Please design the second pinion shaft of a three-stage robot gearbox. Levels count along the shaft from a plane 6 mm below the box's floor.

Tapered roller bearings, 15 bore and 11.75 wide, hold it from −5.75 to 6 and from 53 to 64.75. In one of a robot's three boxes a 0.3 mm sealing ring lies between the shaft's shoulder and the second bearing, which then sits from 53.3 to 65.05. A gear wheel drives it: bore 18, hub from 17 to 35, with a 6 × 6 × 14 key centred at 25.5. It drives a 75-tooth wheel of module 1.5 and profile shift −0.3, face 36 to 51, at a fixed 67.5 mm between centres. The ratio is 5:1.

Peak torque is 45 Nm, in both directions. The centres cannot be adjusted, yet play in this mesh must be as small as the gears' run-out allows. The box runs in oil. Three per robot makes 3,000 a year.

At 5:1 the pinion has 15 teeth. The peak tooth force is 45 / 0.01125 = 4.0 kN, so pinion and shaft are one piece of case-hardening steel, turned, hobbed and hardened.

Fifteen standard teeth would be undercut. A shift of +0.3 avoids that, cancels the wheel's −0.3 and keeps the 67.5 mm centres. The teeth run from 35 to 52, 1 mm past the wheel on each side.

Their end face at 35 is the shoulder for the driving wheel's hub. That seat is 18.03 mm for a press fit, with a keyseat 3.5 mm deep. The bearing seats are 15.01 mm. All seats are ground true to the teeth after hardening, since run-out would cost play.

With fixed centres, play is set by tooth thickness. The pinions are measured over pins and sorted in grades 0.01 mm apart, and the fitter takes the thickest that runs free.

Tapered rollers push their inner rings against the shoulders behind them, which takes a shoulder of about 20 mm. Plain 18 mm shoulders would not do: their chamfers leave flats to only 17.0 mm at 6 and 17.3 mm at 53, most or all of which the corner of the bearing's bore takes up. So the collar from 52 to 53 is 21 mm, and its flat reaches 20.3 mm. The floor of the tooth gaps lies at 19.65 mm, so the hob runs out right through this collar; up to that diameter its face stays whole for the bearing. At the other end the driving wheel has to pass, so a loose steel ring, 18.1 bore, 22 outside and 11 long, goes on after it and stands between its hub and the bearing. I ask the gearbox's designer for this ring. The 18.03 mm seat starts at 6.5 instead of 6, so that the bearing rests on the ring.

The part in CadQuery (millimetres):

```python
"""Middle pinion."""

import math
import cadquery as cq


def polar(radius, angle):
    return radius * math.cos(math.radians(angle)), radius * math.sin(math.radians(angle))


BEARING_FIT = 0.01
PRESS = 0.03
GRADED_BACKLASH = 0.01
MODULE, TEETH, SHIFT = 1.5, 15, 0.3
TEETH_START, TEETH_END = 35, 52
TIP_D = MODULE * (TEETH + 2 + 2 * SHIFT)
BOX_FLOOR = 6
BOX_JOINT = 53
# A parallel key to DIN 6885 on the +X side of a shaft
KEY_SHAFT, KEY_MIDDLE, KEY_WIDTH, KEY_LENGTH, KEY_SUNK = 18, 25.5, 6, 14, 3.5
# The collar carries the second bearing. The first rests on a loose ring round the wheel's seat, which starts short of the bearing
COLLAR_D, SEAT_START = 21, BOX_FLOOR + 0.5
START, END = -5.5, 64.5
EDGE = 0.5
# (diameter, up to) for each step
MIDDLE_PINION = (
    (15 + BEARING_FIT, SEAT_START),
    (18 + PRESS, TEETH_START),
    (TIP_D, TEETH_END),
    (COLLAR_D, BOX_JOINT),
    (15 + BEARING_FIT, END),
)


def contour(start, steps, edge):
    """The (radius, z) corners along turned steps, with a chamfer on each edge that stands out."""
    points = []
    for k, (d, end) in enumerate(steps):
        drops = [(d - steps[n][0]) / 2 if 0 <= n < len(steps) else math.inf for n in (k - 1, k + 1)]
        first, last = (max(0, min(edge, drop / 2, (end - start) / 3)) for drop in drops)
        points += [(d / 2 - first, start), (d / 2, start + first), (d / 2, end - last), (d / 2 - last, end)]
        start = end
    return list(dict.fromkeys(points))


def tooth_gap(module, teeth, shift, backlash, start, end, pressure_angle=20):
    """The room between two involute teeth, centred on +X. Below the working flank it narrows in a straight line."""
    pressure = math.radians(pressure_angle)
    pitch_r = module * teeth / 2
    base_r, root_r, top_r = pitch_r * math.cos(pressure), pitch_r + (shift - 1.25) * module, pitch_r + (shift + 1.15) * module
    at_base = (math.pi / 2 - 2 * shift * math.tan(pressure) + backlash) / teeth - math.tan(pressure) + pressure
    low_r = base_r / math.cos(pressure - 0.15)
    radii = [low_r + (top_r - low_r) * share for share in (0, 0.15, 0.4, 0.7, 1)]
    angles = [math.degrees(at_base + math.tan(math.acos(base_r / r)) - math.acos(base_r / r)) for r in radii]
    left, right = ([polar(r, side * a) for r, a in zip(radii, angles)] for side in (1, -1))
    return (
        cq.Workplane("XY", origin=(0, 0, start - 0.5))
        .moveTo(*left[-1])
        .spline(left[-2::-1], includeCurrent=True)
        .lineTo(*polar(root_r, 0.8 * angles[0]))
        .lineTo(*polar(root_r, -0.8 * angles[0]))
        .lineTo(*right[0])
        .spline(right[1:], includeCurrent=True)
        .threePointArc((top_r, 0), left[-1])
        .close()
        .extrude(end - start + 1)
    )


piece = (
    cq.Workplane("XZ")
    .polyline([(0, START), *contour(START, MIDDLE_PINION, EDGE), (0, END)])
    .close()
    .revolve(360, (0, 0, 0), (0, 1, 0))
)

# the hob runs out right through the collar
gap = tooth_gap(MODULE, TEETH, SHIFT, GRADED_BACKLASH, TEETH_START, BOX_JOINT)
gaps = (
    cq.Workplane("XY")
    .polarArray(0, 180 / TEETH, 360, TEETH)
    .eachpoint(gap.val())
)
piece = piece.cut(gaps)

keyseat = (
    cq.Workplane("YZ", origin=(KEY_SHAFT / 2 - KEY_SUNK, 0, KEY_MIDDLE))
    .slot2D(KEY_LENGTH, KEY_WIDTH, 90)
    .extrude(KEY_SUNK + 0.5)
)
result = piece.cut(keyseat)
```
